- Hangs a small linear actuator under a flat plate and lets it swing.
- Datum: the plate's underside, z = 0; x along the pin; y = 0 through the pin.
- Plate: two M5 screws from above at x = ±20, y = 0, reaching 9.5 mm below the plate.
- Pin: shoulder screw Ø8, shoulder 25 long, axis at z = −16.5.
- Actuator: eye 12 wide, 7.5 in radius; its 34 mm wide body starts 17 mm from the pin's axis.
- It hangs 37 degrees from upright and swings to 19 degrees.
- Pull along the actuator: up to 750 N.
- Outdoors, wet. One a robot, 1,500 a year.

At 37 degrees, 750 N pull down with 597 N and sideways with 455 N. Sideways also tips the block over its edge, 9 mm from the screws: 455 x 16.5 / 9 = 834 N. Each screw carries about 720 N, which M5 threads through 9 mm of aluminium take well.

The block is milled from 6061 flat bar, 54 x 18 mm. At this number a mill needs no tool of its own, and both ears are reamed in line.

- **Fork:** 12.4 mm wide, so the eye has 0.4 mm of play. Its roof clears the eye by 4 mm.
- **Ears:** 6.2 mm each, 24.8 mm over both, so the 25 mm shoulder clamps nothing and the actuator swings freely.
- **Depth:** 25 mm. The ears' corners lie 12.4 mm from the pin's axis, inside the 17 mm where the body begins, so they clear it at every angle.

CAD program (CadQuery, mm):

```python
"""Actuator clevis. Origin: the middle of its top face."""

import cadquery as cq

ARM_TOP = 245
COVER_T = 2.5
PLATE_T = 4
PLATE_Z = ARM_TOP - COVER_T - PLATE_T
RAM_PIVOT, CLEVIS_SCREW, RAM_EYE = (-19, 222), 20, 12

CLEVIS, CLEVIS_EAR = (2 * CLEVIS_SCREW + 14, 18, 9), (12.4, 25)  # bar; half width and depth of the ears
CLEVIS_GAP, CLEVIS_PIN = (RAM_EYE + 0.4, 5), PLATE_Z - RAM_PIVOT[1]  # width of the fork, and what is left above it

bar = cq.Workplane("XY").rect(CLEVIS[0], CLEVIS[1]).extrude(-CLEVIS[2])
ears = cq.Workplane("XY").rect(2 * CLEVIS_EAR[0], CLEVIS[1]).extrude(-CLEVIS_EAR[1])
gap = (
    cq.Workplane("XY", origin=(0, 0, -CLEVIS_EAR[1]))
    .rect(CLEVIS_GAP[0], CLEVIS[1])
    .extrude(CLEVIS_EAR[1] - CLEVIS_GAP[1])
)
screws = (
    cq.Workplane("XY")
    .pushPoints([(CLEVIS_SCREW, 0), (-CLEVIS_SCREW, 0)])
    .circle(5 / 2)
    .extrude(-CLEVIS[2])
)
pin = cq.Workplane("YZ").center(0, -CLEVIS_PIN).circle(8 / 2).extrude(CLEVIS_EAR[0], both=True)

result = bar.union(ears).cut(gap).cut(screws).cut(pin)
```
